The wall at the back of a delivery robot's locker closes the parcel compartments, backs the foam under the rear cover's rim and keeps rain off the equipment bay behind and below; 150 a year are needed, and mass counts. With heights from the floor and x from the centre line, it lies on a frame of posts at ±308 to ±340 and cross rails at 704 to 736 and 1,306 to 1,338, and the cover's rim is 700 mm wide from 721 to 1,402, its upper corners cut at 31 degrees from upright above 1,340. The bay's tail panel starts 165 mm behind the locker with its top at 715, a bundle of plugged cables comes down 230 mm left of centre and 125 mm behind, through a 44 mm entry, and the cover hangs on the wall with about 60 N.

Rain that runs down this wall reaches its foot just above the electronics, so I want no seam there. Wall and lid are one sheet: the foot is folded back at a height of 715.5 mm and runs 185 mm rearward. That overlaps the tail panel by 20 mm, and water drips outside the bay.

The sheet is 1.52 mm 5052-H32, which folds at a tight radius without cracking and welds well. The frame supports it round the compartments, and the cover's 60 N is little for it.

The upright part follows the cover's rim 1 mm outside it, so the whole width of the foam has metal behind it. It therefore rises past the ceiling to about 1,403 mm, with the same cut corners. The lid is 690 mm wide and has one 44 mm hole for the cable entry. Laser cutting gives this outline without a tool, and one fold finishes it.

The part in FreeCAD (millimetres):

```python
"""Rear wall."""

import math
import FreeCAD as App
import Part
from FreeCAD import Vector

SHELL, DRAFT, OVERRUN = 3, 3, 12  # formed wall, its draft, and how far the tool runs past the trim line
BODY_X, BODY_TOP, BEVEL_Z, BEVEL_ANGLE = 350, 1400, 1340, 31
LOCKER_REAR = 415
SKIRT_TOP = 715
COVER_Z = 722
SKIN = 1.52
LID_X, LID_Y, LID_Z = 345, 600, SKIRT_TOP + 0.5  # the rear wall's foot is folded back as a lid over the deck
DECK_HOLE_D = 44
COVER_HOLE = (230, 540)
TAN_DRAFT = math.tan(math.radians(DRAFT))


def folded(height, foot, thickness):
    """The section of the folded sheet, at the left end of the lid."""
    def at(y, z):
        return Vector(-LID_X, LID_Z + y, z)

    t, r = thickness, 2 * thickness
    diagonal = math.sqrt(0.5)
    return Part.Face(Part.Wire([
        Part.LineSegment(at(0, height), at(0, r)).toShape(),
        Part.Arc(at(0, r), at(r - r * diagonal, r - r * diagonal), at(r, 0)).toShape(),
        Part.LineSegment(at(r, 0), at(foot, 0)).toShape(),
        Part.LineSegment(at(foot, 0), at(foot, t)).toShape(),
        Part.LineSegment(at(foot, t), at(r, t)).toShape(),
        Part.Arc(at(r, t), at(r - t * diagonal, r - t * diagonal), at(t, r)).toShape(),
        Part.LineSegment(at(t, r), at(t, height)).toShape(),
        Part.LineSegment(at(t, height), at(0, height)).toShape(),
    ]))


COVER_FOOT = (COVER_Z - 2, 12)


def cap_plate(foot, inset, thickness):
    """An end cap's plate, its outline drawn `inset` inside the rim."""
    (bottom, radius), fall = foot, (OVERRUN + SKIN) * TAN_DRAFT
    top = BODY_TOP + 3 - fall
    bevel = math.radians(BEVEL_ANGLE)
    top_x = BODY_X - (top - BEVEL_Z) * math.tan(bevel)
    half = [
        (BODY_X - inset, bottom + fall + inset, radius - inset),
        (BODY_X - inset, BEVEL_Z - inset * math.tan(bevel / 2), 16 - inset),
        (top_x - inset * math.tan(math.pi / 4 - bevel / 2), top - inset, 7 - inset),
    ]
    points = [Vector(x, y, 0) for x, y, r in half] + [Vector(-x, y, 0) for x, y, r in reversed(half)]
    plate = Part.Face(Part.makePolygon(points + points[:1])).extrude(Vector(0, 0, thickness))
    for x, y, r in half:
        corners = [e for e in plate.Edges
                   if abs(e.CenterOfMass.z - thickness / 2) < 1e-4
                   and abs(e.CenterOfMass.y - y) < 1e-4
                   and abs(abs(e.CenterOfMass.x) - x) < 1e-4]
        plate = plate.makeFillet(r, corners)
    return plate


def make_rear_wall():
    """Closes the rear cover's rim, and its foot is folded back over the deck and the tail; y is the height above the floor."""
    wall = cap_plate(COVER_FOOT, -1, SKIN)
    lid = folded(LID_Y - LOCKER_REAR, 20, SKIN).extrude(Vector(2 * LID_X, 0, 0))
    wall = wall.fuse(lid).removeSplitter()
    hole = Part.makeCylinder(
        DECK_HOLE_D / 2, SHELL + 2,
        Vector(-COVER_HOLE[0], LID_Z + SKIN - SHELL - 1, COVER_HOLE[1] - LOCKER_REAR),
        Vector(0, 1, 0))
    return wall.cut(hole)


result = make_rear_wall()
Part.show(result)
```
